As a robot's wrist bends ±115°, a braided bundle about 6 mm thick rolls in a flat U beside the joint, between a fixed clip and a Ø50 drum on the wrist axis. This part keeps the loop flat and in its track. With the wrist axis as datum and a ledge face as zero height, the clip holds the bundle 129 mm behind and 37 mm to one side. M4 threads lie 129.4 mm behind, on the ledge, and 37.5 mm ahead, on a face 10 mm lower. The drum rises through the middle. The surrounding opening is 43.6 mm to each side at the ledge's height, with a round end centred 3.6 mm ahead of the axis, and a lid closes it 11.2 mm up. The lid's screw pockets reach in to 42.6 mm from the middle on both sides, 27 mm behind the axis, and to 46.2 mm straight ahead of it. Its soft foam gasket overhangs the opening's edge to 42 mm from the middle, 4 to 5 mm up. The bundle slides dry for years; 1,000 a year.

Dry sliding on braid calls for a slippery plastic, and walls this thin call for moulding, so the part is injection moulded acetal.

It is a tray with a 1.6 mm floor and a U-shaped outer wall 41.8 mm from the middle, 1.8 mm inside the opening and 0.9 mm short of the lid's screw pockets. The gasket is only 0.2 mm away, but its foam gives way if they touch. The wall is 10.4 mm high. Less than 1 mm remains under the lid, so the bundle can't climb over.

One strand never moves. An inner wall on that side gives it a lane 6.6 mm wide, so the rolling strand can't catch it. This wall stops 6 mm before the centre line, where the front screw sits.

A Ø52 hole lets the drum turn. At the rear a 16 mm tongue reaches the ledge. At the front a hollow well goes down 10 mm to the lower face and sinks the screw head out of the bundle's way. Walls are 1.2 mm at the floor and lean 1 in 100 on each face, for a two-plate tool that parts on the underside.

CAD program (CadQuery, mm):

```python
"""Loop guide."""

import cadquery as cq

FOREARM_L = 634.4  # J3 to J5, along the forearm
TAPER = 0.02  # draft, 1 in 50; the tray's walls lean by half of it on each face
LEAD = 0.5  # lead-in chamfers
CLEAR = {3: 3.4, 4: 4.5, 5: 5.5, 6: 6.6, 8: 9, 10: 11, 14: 15.5, 16: 17.5}  # ISO 273, medium
CHEEK_NOSE = 638
LEDGE_X = 505
LEDGE_Y = 73
GUIDE_R, GUIDE_T, GUIDE_H, GUIDE_START, GUIDE_TONGUE = 41.8, 1.6, 10.4, 517, 16  # the tray in which the J5 loop rolls: half width, floor, height, rear edge, tongue
GUIDE_WALL, GUIDE_LANE = 1.2, 6.6  # its walls, and the lane of the strand that lies still
TRUNNION_Y = 58
TRUNNION_T = 5
TRUNNION_PCD = 75
WINDER_D = 50

GUIDE_FOOT = (TRUNNION_PCD / 2, 0, TRUNNION_Y + TRUNNION_T - LEDGE_Y)  # a well that stands on the lower face, under the strand that doesn't move


def guide_outline(inset=0.0, start=GUIDE_START):
    nose, r, tail = CHEEK_NOSE - FOREARM_L, GUIDE_R - inset, start - FOREARM_L + inset
    return (
        cq.Workplane("XY")
        .moveTo(nose, -r)
        .threePointArc((nose + r, 0), (nose, r))
        .lineTo(tail, r)
        .lineTo(tail, -r)
        .close()
    )


def stack(start, bottom, top):
    """A solid through the guide's outline at two insets: drafted walls."""
    wires = [
        guide_outline(bottom, start).val(),
        guide_outline(top, start).translate((0, 0, GUIDE_H)).val(),
    ]
    return cq.Workplane(obj=cq.Solid.makeLoft(wires, True))


def guide_well(inset=0.0):
    x, y, z = GUIDE_FOOT
    r, height = 5.5 - inset, -z
    return cq.Workplane(obj=cq.Solid.makeCone(r, r + TAPER * height, height, pnt=cq.Vector(x, y, z + inset)))


def guide_wall(inset):
    """A U-shaped wall, open to the rear."""
    lean = TAPER * GUIDE_H / 2
    inside = stack(LEDGE_X, inset + GUIDE_WALL, inset + GUIDE_WALL - lean)
    return stack(GUIDE_START, inset, inset + lean).cut(inside)


screw = LEDGE_X - FOREARM_L

# the inner wall ends before the well
wall_end = (
    cq.Workplane("YZ")
    .polyline([(-6, 0), (GUIDE_R, 0), (GUIDE_R, GUIDE_H), (-6 - TAPER * GUIDE_H, GUIDE_H)])
    .close()
    .extrude(-screw, both=True)
)
inner_wall = guide_wall(GUIDE_WALL + GUIDE_LANE).cut(wall_end)

tongue = (
    cq.Workplane("XY")
    .center(GUIDE_START - FOREARM_L, 0)
    .slot2D(2 * (GUIDE_START - LEDGE_X) + GUIDE_TONGUE, GUIDE_TONGUE)
    .extrude(GUIDE_T)
)
floor = (
    guide_outline(GUIDE_WALL / 2)
    .extrude(GUIDE_T)
    .faces(">Z")
    .workplane(origin=(0, 0, 0))
    .hole(WINDER_D + 2)
    .faces(">Z")
    .edges(cq.selectors.RadiusNthSelector(0))
    .chamfer(LEAD)
    .union(tongue)
)

screw_holes = (
    cq.Workplane("XY", origin=(0, 0, GUIDE_FOOT[2]))
    .pushPoints([(screw, 0), GUIDE_FOOT[:2]])
    .circle(CLEAR[4] / 2)
    .extrude(GUIDE_T - GUIDE_FOOT[2])
)

guide = (
    floor
    .union(guide_wall(0))
    .union(inner_wall)
    .union(guide_well())
    .cut(guide_well(GUIDE_T))
    .cut(screw_holes)
)

result = guide
```
